Between the shoulder and elbow of a robot arm we need a hollow link body.

At each end it is bonded onto a turned aluminium spigot, 105.7 mm across and 35 mm long. The two shoulders that it butts against are 426 mm apart. The adhesive needs a gap of 0.3 mm on the diameter. Each spigot gets a 4 mm pin hole 12 mm from its shoulder, both on the same side of the arm. These are reamed together with the link's own holes, in the bonding fixture that holds both spigots. The pins keep the two joints in line while the adhesive sets.

The shoulder drive can bend the link with 433 N m, and a hard swing may twist it by as much. At rest, 260 N m of bending may lower the tool by no more than 1 mm. The tool is about 1,010 mm beyond the link's middle.

Four wires pass through. Hose clamps will be made to fit the outside, which may be up to 120 mm. Output: 1,000 arms a year.

Bending, twist and a passage for wires all point to a round tube. The spigots and the glue gap fix its bore at 106 mm. A 4 mm wall makes it 114 mm outside.

Strength is no issue: 433,000 / 36,700 = 12 MPa. Stiffness decides. Even with 260 N m along its whole length, the tube bends by 0.00076 rad, which is under 0.8 mm at the tool.

Drawn 6061-T6 tube needs only sawing, facing to 426 mm, two pin holes and painting. The ends are faced square because they butt against the shoulders and set the arm's length. A 0.5 mm lead-in in the bore keeps the edge from scraping off adhesive.

The bond carries 433 N m of twist at 433,000 / (53 × 11,650) = 0.7 MPa, so the pins only set the angle. Their 4 mm holes are reamed through one wall, 12 mm from each end and in one line. This is done in the bonding fixture, through tube and spigot at once: holes reamed apart could miss each other by a tenth or two, and the pins would not go in.

The model, in build123d:

```python
"""Upper arm tube."""

import math
from dataclasses import dataclass
from build123d import *

STANDS, HANGS = (Align.CENTER, Align.CENTER, Align.MIN), (Align.CENTER, Align.CENTER, Align.MAX)
EDGE = 0.4  # lead-in on turned edges
UPPER_ARM = 647
RATIO = 100
EFFICIENCY = 0.75
G18, G14 = 9.728, 13.157  # ISO 228 pipe threads G1/8 and G1/4
PITCH = {2: 0.4, 2.5: 0.45, 3: 0.5, 4: 0.7, 5: 0.8, 6: 1, 8: 1.25, 10: 1.5, G18: 0.907, G14: 1.337}
SMALL_WASHER = {3: (3.2, 6, 0.5), 4: (4.3, 8, 0.5), 5: (5.3, 9, 1), 6: (6.4, 11, 1.6)}  # ISO 7092; they pass the keyholes


@dataclass(frozen=True)
class Coupling:
    """Keyhole coupling. Its frame: z = 0 on the mating face, z into the keyhole plate, x through the locating screw."""
    name: str
    skin: float  # outside of the branch that takes the plate
    pilot: float
    plate: float
    gap: float  # for the heads and the spanner
    neck: float
    circle: float
    screw: float
    length: float
    count: int
    keyhole: float
    twist: float
    lock: float
    lock_length: float

    first = property(lambda c: (360 / c.count - c.twist) / 2 - 1.5)  # angle of the first screw
    grip = property(lambda c: c.plate + SMALL_WASHER[c.screw][2])
    notch = property(lambda c: c.lock_length + LOCK_SPOT + 1 - (c.skin - c.pilot) / 2)  # its flanks locate; the screw's tip stays 1 off its floor


LARGE = Coupling("Shoulder", skin=142, pilot=134, plate=7, gap=6.5, neck=104, circle=118, screw=6, length=20, count=12, keyhole=12, twist=10, lock=3, lock_length=5)
MEDIUM = Coupling("Elbow", skin=108, pilot=101, plate=6, gap=5.5, neck=76, circle=87, screw=5, length=16, count=12, keyhole=10, twist=11, lock=2.5, lock_length=5)
LOCK_SPOT = 0.4


@dataclass(frozen=True)
class Rear:
    """Shaft, brake, encoders and board. Heights count from the end shield's seat"""
    name: str
    bearing: tuple  # number, bore, outside, width
    preload: tuple  # wave washer behind the rear bearing: inside, outside, strip, free height, N as fitted
    tube_bearing: tuple
    seal: tuple  # outside, width
    tube_seal: tuple
    tube_bore: float
    rotor_bore: float
    screw: float  # wave generator, solenoid and tube hub
    screw_length: float
    shield: float
    shield_screws: tuple  # length, angles
    hub: float
    key: tuple  # DIN 6885: width and height, length, depth in the shaft
    flats: float  # on the hub, for the pressure plate
    nut: float  # thickness
    spring: tuple  # outside, fitted height
    facing: float  # thickness of the pressure plate and of each friction facing
    wheel: tuple  # brake ring: root diameter, thickness
    teeth_d: float
    solenoid: tuple  # length, width, height, pin, stroke
    solenoid_angle: float
    leads_angle: float
    disc: tuple  # tube hub: diameter, thickness, recess, screw circle
    bundle: float
    board_z: float
    board_d: float
    board_screw: float
    board_circle: float
    board_angles: tuple
    post_angles: tuple
    post: float
    way: float  # width of the wire way
    sockets: tuple  # radii on the board: bus through the shaft, bus through the branch, motor, brake

    pocket = property(lambda r: r.bearing[3] - BEARING_SINK + PRELOAD_H)
    hub_z = property(lambda r: r.shield + 0.5)
    spring_z = property(lambda r: NUT_SPARE + r.nut)  # this and the next three count from the hub's foot
    plate_z = property(lambda r: r.spring_z + r.spring[1])
    wheel_z = property(lambda r: r.plate_z + 2 * r.facing)
    cheek_z = property(lambda r: r.wheel_z + r.wheel[1] + r.facing)
    facing_d = property(lambda r: r.wheel[0] - 2)
    code_z = property(lambda r: r.board_z - CODE_GAP - CODE_T)
    magnet_z = property(lambda r: r.board_z - MAGNET_GAP - MAGNET_T)
    shaft_end = property(lambda r: r.magnet_z - SHIM - r.tube_bearing[3])


BIG = Rear("Arm", bearing=("6806", 30, 42, 7), preload=(35.5, 41.5, 0.7, 3.3, 165), tube_bearing=("6702", 15, 21, 4), seal=(40, 5), tube_seal=(32, 7), tube_bore=12, rotor_bore=36, screw=3, screw_length=8,
           shield=8.5, shield_screws=(16, (60, 180, 300)), hub=30, key=(3, 8, 1.8), flats=28, nut=2.5, spring=(40, 3), facing=1, wheel=(45, 3), teeth_d=55,
           solenoid=(18, 16, 15, 5, 4), solenoid_angle=90, leads_angle=270, disc=(34, 2.5, 5, 26), bundle=5.8,
           board_z=26.5, board_d=96, board_screw=3, board_circle=84, board_angles=(24, 156, 204, 336), post_angles=(45, 135, 225, 315), post=4, way=16, sockets=(-32, 24, 23.5, 29))
NUT_SPARE = 0.5
BEARING_SINK = 1.3
PRELOAD_H = 1.5
CODE_T = 1
CODE_GAP = 2.8
MAGNET_T = 2
MAGNET_GAP = 1.3
SHIM = 1


@dataclass(frozen=True)
class Gear:
    """Cup-type strain wave gear with its crossed roller bearing. Heights count from the output face"""
    name: str
    size: int
    out: Coupling
    rear: Rear
    d: float  # rigid ring and bearing
    race: float
    roller: float
    bore: float
    bearing_w: float
    cup: float
    cup_length: float
    boss: float
    ring_w: float
    ring_screws: tuple  # thread, length, count, circle
    cup_screws: tuple
    flange_screws: tuple  # class 12.9; their friction carries 1.5 times the peak torque
    nose: float
    band: tuple  # outside, width of ring and band together, width of the band
    grams: tuple  # rigid ring, cup, wave generator, inner ring, outer ring

    nose_z = property(lambda g: g.out.plate + g.out.gap)
    front = property(lambda g: g.out.plate + g.band[1])
    cup_z = property(lambda g: g.nose_z + g.bearing_w)
    ring_z = property(lambda g: g.cup_z + g.cup_length)
    web_z = property(lambda g: g.ring_z + g.ring_w)
    seat_z = property(lambda g: g.web_z + MOTOR_SEAT)
    collar_z = property(lambda g: g.web_z + 3 * g.ring_screws[0] - 0.5)
    screw_z = property(lambda g: g.web_z + 2 * g.ring_screws[0] - g.ring_screws[1])
    seal_z = property(lambda g: g.web_z + REGISTER)
    bearing_z = property(lambda g: g.seal_z + g.rear.seal[1] + 1.5)
    floor = property(lambda g: g.bearing_z + g.rear.bearing[3])
    shaft_z = property(lambda g: g.ring_z + 2 * g.rear.screw)


REGISTER = 1.5
MOTOR_SEAT = 3.5  # one bore of the housing centres the rigid ring and, over this length, the stator support
SIZE_32 = Gear("Shoulder", 32, LARGE, BIG, d=130, race=96, roller=5, bore=20, bearing_w=22.5, cup=83, cup_length=28, boss=54, ring_w=14,  # the bearing allows 450 N m of tilt
               ring_screws=(5, 65, 12, 120), cup_screws=(8, 20, 8, 40), flange_screws=(8, 20, 8, 80), nose=140, band=(145.5, 13.5, 5), grams=(830, 130, 290, 1050, 720))
SIZE_25 = Gear("Elbow", 25, MEDIUM, BIG, d=85, race=60, roller=3.5, bore=20, bearing_w=18.5, cup=64, cup_length=21, boss=42, ring_w=10,
               ring_screws=(4, 50, 12, 75), cup_screws=(6, 20, 8, 31), flange_screws=(6, 20, 8, 48), nose=106, band=(111.5, 11.5, 4.2), grams=(190, 60, 150, 290, 280))


@dataclass(frozen=True)
class Module:
    """A joint. Its frame: z = 0 on the output face, z along the barrel toward the cap, x along the branch."""
    name: str
    gear: Gear
    side: Coupling
    d: float
    cross: float  # height of the branch's axis
    branch: float
    blend: float
    crease: float
    rim: float  # middle of the slanted rim, over the branch's axis
    crown: float  # top of the cap, over the branch's axis
    cap_wall: float
    grooves: int
    bore: float
    seat: float
    motor: tuple  # stator, air gap, stack, end turns
    post_circle: float
    watts: int
    grams: tuple  # stator, rotor
    torque: tuple  # rated, peak

    rear = property(lambda m: m.gear.rear)
    top = property(lambda m: m.cross + m.crown)
    face_x = property(lambda m: m.branch - m.side.plate)
    socket = property(lambda m: Plane((m.face_x, 0, m.cross), x_dir=(0, 0, 1), z_dir=(1, 0, 0)))
    stack_z = property(lambda m: m.gear.floor + 0.5 + m.motor[3])
    can = property(lambda m: m.motor[0] + 5.5)
    motor_torque = property(lambda m: m.torque[0] / RATIO / EFFICIENCY)
    recess_z = property(lambda m: m.top - m.rear.post - 2.5)
    post_length = property(lambda m: m.recess_z - 2 - m.seat - m.rear.shield)

    def slant(self, lift=0):
        return Plane((0, 0, self.cross + self.rim + lift), x_dir=(cos(SLANT), 0, sin(SLANT)), z_dir=(-sin(SLANT), 0, cos(SLANT)))


SHOULDER = Module("Shoulder", SIZE_32, LARGE, d=144, cross=106, branch=98, blend=10, crease=30, rim=61, crown=95, cap_wall=2.5, grooves=13,
                  bore=135, seat=146, motor=(100, 64, 35, 7), post_circle=118, watts=800, grams=(1350, 480), torque=(281, 433))
ELBOW = Module("Elbow", SIZE_25, MEDIUM, d=110, cross=73, branch=82, blend=2.5, crease=22, rim=50, crown=83, cap_wall=2.5, grooves=9,
               bore=102, seat=108, motor=(80, 55, 18, 5.5), post_circle=91, watts=450, grams=(480, 170), torque=(135, 204))
SLANT = 13
UPPER_TUBE = (114, 4)
LINK_PIN = (4, 8)
LINK_PIN_Z = 12
UPPER_SPAN = UPPER_ARM - SHOULDER.face_x - ELBOW.face_x


@dataclass(frozen=True)
class TubeEnd:
    name: str
    coupling: Coupling
    tube: tuple
    band: tuple  # inside, outside, width
    flare: tuple  # diameter and height, from the band to the tube
    pin_angle: float = 0  # from the notch

    shoulder = property(lambda e: e.flare[-1][1])


UPPER_ROOT = TubeEnd("Upper arm root", LARGE, UPPER_TUBE, (137, 146, 8), ((148, 15), (148, 20, 6), (114, 30, 8), (114, 36)))
UPPER_TIP = TubeEnd("Upper arm tip", MEDIUM, UPPER_TUBE, (103, 113, 8), ((113, 14), (114, 18)))


def sin(degrees):
    return math.sin(math.radians(degrees))


def cos(degrees):
    return math.cos(math.radians(degrees))


def polar(r, angle):
    return r * cos(angle), r * sin(angle)


@dataclass
class Holes:
    """Like holes in one face. A tapped hole's depth is that of its thread."""
    name: str
    face: Plane
    points: list
    d: float
    depth: float
    kind: str = "drilled"  # or tapped, reamed, bored
    through: bool = False
    counterbore: tuple = None
    countersink: float = 0
    fine: float = 0

    pitch = property(lambda h: h.fine or PITCH[h.d])
    core = property(lambda h: round(h.d - h.pitch + 0.001, 1 if h.d > 3 else 2) if h.kind == "tapped" else h.d)
    drilled = property(lambda h: h.depth + (1.5 * h.pitch + 0.1 if h.kind == "tapped" and not h.through else 0))
    places = property(lambda h: [h.face.location * Pos(x, -y if h.face.z_dir.Z < -0.5 else y) for x, y in h.points])


def drill(*groups):
    for holes in groups:
        with Locations(*holes.places):
            Cylinder(holes.d / 2, holes.depth, align=HANGS, mode=Mode.SUBTRACT)
            if holes.drilled > holes.depth:
                Cylinder(holes.core / 2, holes.drilled, align=HANGS, mode=Mode.SUBTRACT)
            if holes.countersink:
                Cone(holes.d / 2, holes.countersink / 2, (holes.countersink - holes.d) / 2, align=HANGS, mode=Mode.SUBTRACT)
            if holes.counterbore:
                with Locations((0, 0, -holes.counterbore[1])):
                    Cylinder(holes.counterbore[0] / 2, holes.counterbore[1] + 3, align=STANDS, mode=Mode.SUBTRACT)


def steps(start, *runs):
    """A turned contour from a height on: each run is a diameter and the height at which it ends."""
    points = []
    for d, end in runs:
        points += [(d, start), (d, end)]
        start = end
    return points


def section(outside, inside=None, edge=EDGE):
    """The half section (radius, height) between two contours, with its square outer edges chamfered. A third size rounds that corner."""
    inside = inside or [(0, outside[0][1]), (0, outside[-1][1])]
    radii = {(d / 2, z): radius for d, z, *radius in (*outside, *inside)}
    ring = [Vector(d / 2, z) for d, z, *_ in (*outside, *reversed(inside))]
    ring = [p for p, q in zip(ring, ring[1:] + ring[:1]) if (p - q).length > 1e-6]
    points = []
    for before, p, after in zip(ring[-1:] + ring, ring, ring[1:] + ring[:1]):
        a, b = p - before, after - p
        sharp = edge and p.X > 0 and a.normalized().cross(b.normalized()).Z > 0.99 and min(a.length, b.length) > 2.2 * edge
        points += [p - a.normalized() * edge, p + b.normalized() * edge] if sharp else [p]
    return [(round(p.X, 4), round(p.Y, 4), *radii.get((p.X, p.Y), ())) for p in points]


def outline(points, plane=Plane.XZ):
    with BuildSketch(plane) as sketch:
        with BuildLine():
            Polyline(*[p[:2] for p in points], close=True)
        make_face()
        for x, y, radius in (p for p in points if len(p) == 3):
            fillet(sketch.vertices().sort_by_distance((x, y))[0], radius)
    return sketch.sketch


def turned(profile, *holes):
    with BuildPart() as part:
        revolve(outline(profile), Axis.Z)
        drill(*holes)
    return part.part


def link_pin_hole(tube, angle, z):
    face = Plane((*polar(tube[0] / 2, angle), z), x_dir=(0, 0, 1), z_dir=(*polar(1, angle), 0))
    return Holes("clocking pin", face, [(0, 0)], *LINK_PIN, "reamed", True)


UPPER_TUBE_L = UPPER_SPAN - UPPER_ROOT.shoulder - UPPER_TIP.shoulder


def tube_profile(tube, length):
    """Faced square, with a lead-in at each end."""
    bore = tube[0] - 2 * tube[1]
    return section(steps(0, (tube[0], length)), [(bore + 1, 0), (bore, 0.5), (bore, length - 0.5), (bore + 1, length)], 0)


def tube_pins(e, length):
    return [link_pin_hole(e.tube, e.pin_angle, z) for z in (LINK_PIN_Z, length - LINK_PIN_Z)]


result = turned(tube_profile(UPPER_TUBE, UPPER_TUBE_L), *tube_pins(UPPER_ROOT, UPPER_TUBE_L))
```
